- Holds the bearings and inner seal of one steering fin's shaft, as a unit that drops into the tail. Four per vehicle, 80 a year.
- Datum: its seat face in the tail, z outward.
- Tail: bore Ø24 below the seat, recess Ø40.4 above it, M3 threads 15.5 mm to either side.
- Shaft Ø8: a collar rests on the outer bearing at z = −1.5; a clip holds it at z = −19.
- Bearings 8 x 16 x 5; lip seal 8 x 14 x 4.
- A cover plate with a Ø15.95 spigot and an O-ring closes the top.
- Gear wheel: top face at z = −20.5, with a slot 3.5 wide on radius 10, centred straight aft, its round ends' centres at ±44°. It needs a stop near 30° each way.
- Fin load 40 N at z = 40; 151 N inward from the sea at 300 m; 4.5 N m against the stop.

The fin pulls sideways 40 mm outside the seat, so the two bearings sit as far apart as the shaft's collar and clip allow. Their middles are 12.5 mm apart, and the outer one carries 40 × 56.5 / 12.5 = 181 N from the fin. Its shoulder also takes the 151 N from the sea.

The body is turned from 6061-T6 and hard anodised, with both bearing seats masked: the coat would close their 16 M7 by about 0.03 mm and pinch the bearings. The lip seal sits between the bearings, opened toward the sea. An O-ring groove round the 23.9 mm barrel seals it in the tail and leaves 2.4 mm of wall over the bearing. The flange is 40 mm across and 2.5 mm thick, with a counterbore at its mouth for the cover's O-ring.

A lug milled on the inner end reaches into the wheel's slot. Its round ends have their centres at ±14°, so the wheel stops near 30°. At 4.5 N m it takes 450 N on about 22 mm², a shear of 21 MPa.

CAD program (OpenSCAD, mm):

```openscad
// Fin cartridge. z runs outward from the vehicle's axis, so the seat, the brief's datum, lies at z = 78; x points aft.

$fn = 96;
eps = 0.01;

SMALL_GROOVE_W = 2.7;
CARTRIDGE_SEAT = 78;
CARTRIDGE_FOOT = 59;
CARTRIDGE_D = 24;
CARTRIDGE_FLANGE = 40;
CARTRIDGE_TOP = 80.5;
CARTRIDGE_GROOVE = 72;
CARTRIDGE_GROOVE_D = 20.8;
CARTRIDGE_SCREW_R = 15.5;
FIN_BEARING = [8, 16, 5];  // ball bearings 688
FIN_BEARING_Z = 71.5;
FIN_SEAL = [8, 14, 4];
SPIGOT_GROOVE_W = 2;  // for O-ring cord 1.5
SPIGOT_GROOVE_D = 18.4;
STOP_R = 10;
STOP_W = 3;
STOP_L = 5;
STOP_ARC = 14;

// Half the section of a turned piece, from rows of [z, diameter].
module section(outside, inside) {
    rows = concat(outside, [for (i = [len(inside) - 1 : -1 : 0]) inside[i]]);
    polygon([for (row = rows) [row[1] / 2, row[0]]]);
}

// The section of a plain ring or groove.
module band(z, width, bore, outer) {
    section([[z, outer], [z + width, outer]], [[z, bore], [z + width, bore]]);
}

CLEARANCE = 3.4;  // M3

// A flat-bottomed hole from z = above down to -depth.
module bore(d, depth, above = 0) {
    translate([0, 0, -depth])
        cylinder(d = d, h = depth + above);
}

// A slot along an arc about the origin, centred on +x, with round ends.
module slot_arc(r, arc, width) {
    intersection() {
        difference() {
            circle(r + width / 2);
            circle(r - width / 2);
        }
        polygon([[0, 0],
                 2 * r * [cos(arc), -sin(arc)],
                 2 * r * [cos(arc), sin(arc)]]);
    }
    for (side = [-1, 1])
        rotate(side * arc)
            translate([r, 0])
                circle(d = width);
}

COAT_PLAY = 0.08;  // in the tail's bore, of which the anodising takes 0.03
FIN_SEAL_Z = FIN_BEARING_Z - FIN_SEAL[2] - 0.5;
INNER_SEAT = CARTRIDGE_FOOT + FIN_BEARING[2];
CARTRIDGE_OUTSIDE = [
    [CARTRIDGE_FOOT, CARTRIDGE_D - 1],
    [CARTRIDGE_FOOT + 1, CARTRIDGE_D - COAT_PLAY],
    [CARTRIDGE_SEAT, CARTRIDGE_D - COAT_PLAY],
    [CARTRIDGE_SEAT, CARTRIDGE_FLANGE],
    [CARTRIDGE_TOP, CARTRIDGE_FLANGE]
];
FIN_SEAT = FIN_BEARING[1] - 0.01;  // 16 M7
CARTRIDGE_INNER = [
    [CARTRIDGE_FOOT, FIN_SEAT + 0.6],
    [CARTRIDGE_FOOT + 0.3, FIN_SEAT],
    [INNER_SEAT, FIN_SEAT],
    [INNER_SEAT, FIN_SEAL[1]],
    [INNER_SEAT + 1, FIN_SEAL[1]],
    [INNER_SEAT + 1, 9]
];
CARTRIDGE_OUTER = [
    [FIN_SEAL_Z, 9],
    [FIN_SEAL_Z, FIN_SEAL[1]],
    [FIN_BEARING_Z, FIN_SEAL[1]],
    [FIN_BEARING_Z, FIN_SEAT],
    [CARTRIDGE_TOP - SPIGOT_GROOVE_W - 0.3, FIN_SEAT],
    [CARTRIDGE_TOP - SPIGOT_GROOVE_W, FIN_SEAT + 0.6],
    [CARTRIDGE_TOP - SPIGOT_GROOVE_W, SPIGOT_GROOVE_D],
    [CARTRIDGE_TOP - 0.4, SPIGOT_GROOVE_D],
    [CARTRIDGE_TOP, SPIGOT_GROOVE_D + 0.6]
];
CARTRIDGE_HOLES = [for (side = [-1, 1]) [0, side * CARTRIDGE_SCREW_R]];

difference() {
    rotate_extrude()
        section(CARTRIDGE_OUTSIDE, concat(CARTRIDGE_INNER, CARTRIDGE_OUTER));
    rotate_extrude()
        band(CARTRIDGE_GROOVE, SMALL_GROOVE_W, CARTRIDGE_GROOVE_D, CARTRIDGE_D + 1);
    for (p = CARTRIDGE_HOLES)
        translate([p[0], p[1], CARTRIDGE_TOP])
            bore(CLEARANCE, CARTRIDGE_TOP - CARTRIDGE_SEAT + eps, eps);
}
translate([0, 0, CARTRIDGE_FOOT - STOP_L])
    linear_extrude(STOP_L + eps)
        slot_arc(STOP_R, STOP_ARC, STOP_W);
```
